The lock side of a tall cabinet door bows outward between its two locks, because a foam seal pushes on it. Design a piece that keeps it straight.

- The door is 1.5 mm steel sheet, 1,100 mm high, with edges returned 10 mm deep.
- The locks are 952 mm apart, 31 mm in from the door's edge. Behind the door each has a cam that sweeps a 28 mm radius.
- The seal pushes with 60 N per metre and is squeezed by 4.5 mm; it should lose no more than 1 mm anywhere.
- The cabinet's lip reaches 18 mm in from the door's edge, and the door closes over it.
- Cables pass 45 mm behind the door's sheet.
- Nothing may show on the front.
- Indoors; 200 a year.

The door's own edge is too weak. Its 10 mm return with 30 mm of face has about 330 mm⁴, and 0.06 N/mm over 952 mm would bow it 9 mm, twice the seal's squeeze.

Depth is what helps, so the piece is an angle of 1.5 mm DC01, laser-cut and folded once. A 20 mm foot lies on the door and a 30 mm leg stands into the cabinet. That gives about 6,900 mm⁴ and a bow of 0.45 mm, even without the door's help. The leg stays 15 mm clear of the cables.

It is 880 mm long and centred between the locks. Each end is then 36 mm from a lock's centre and 8 mm outside the sweep of its cam.

The leg is on the edge of the foot nearest the lock side. It can stand just inside the cabinet's lip, close to the seal that loads it. The foot is wide enough for short welds from behind, which leave the front clean.

The model, in build123d:

```python
"""Door stiffener."""

from build123d import *

SHEET = 1.5
STIFFENER_W = 20
STIFFENER_H = 30
STIFFENER_L = 880


def outline(*points):
    """A sketch through corners (u, v), or (u, v, radius) where rounded."""
    with BuildSketch() as sketch:
        Polygon(*[p[:2] for p in points], align=None)
        for u, v, radius in [p for p in points if len(p) == 3]:
            fillet(sketch.vertices().sort_by_distance((u, v, 0))[0], radius)
    return sketch.sketch


def folded(thickness, *points):
    """Section of a sheet that lies left of the line through the points; square bends, inside radius one thickness."""
    line = [Vector(*p) for p in points]
    ways = [(b - a).normalized() for a, b in zip(line, line[1:])]
    lefts = [Vector(-w.Y, w.X) * thickness for w in ways]
    near, far = [(line[0],)], [(line[0] + lefts[0],)]
    for k, corner in enumerate(line[1:-1]):
        outside = ways[k].cross(ways[k + 1]).Z > 0
        near.append((corner, thickness * (2 if outside else 1)))
        far.append((corner + lefts[k] + lefts[k + 1], thickness * (1 if outside else 2)))
    ring = near + [(line[-1],), (line[-1] + lefts[-1],)] + far[::-1]
    return outline(*[(p.X, p.Y, *radius) for p, *radius in ring])


def pad(sketch, start, end, axis="Z", mode=Mode.ADD):
    """Extrudes the sketch along an axis, in the part that is being built."""
    low, high = sorted((start, end))
    plane = {"X": Plane.YZ.offset(low), "Y": Plane.XZ.offset(-high), "Z": Plane.XY.offset(low)}[axis]
    extrude(plane * sketch, high - low, dir=plane.z_dir, mode=mode)


with BuildPart() as stiffener:
    pad(folded(SHEET, (STIFFENER_W, 0), (0, 0), (0, -STIFFENER_H)), -STIFFENER_L / 2, STIFFENER_L / 2, "Y")

result = stiffener.part
```
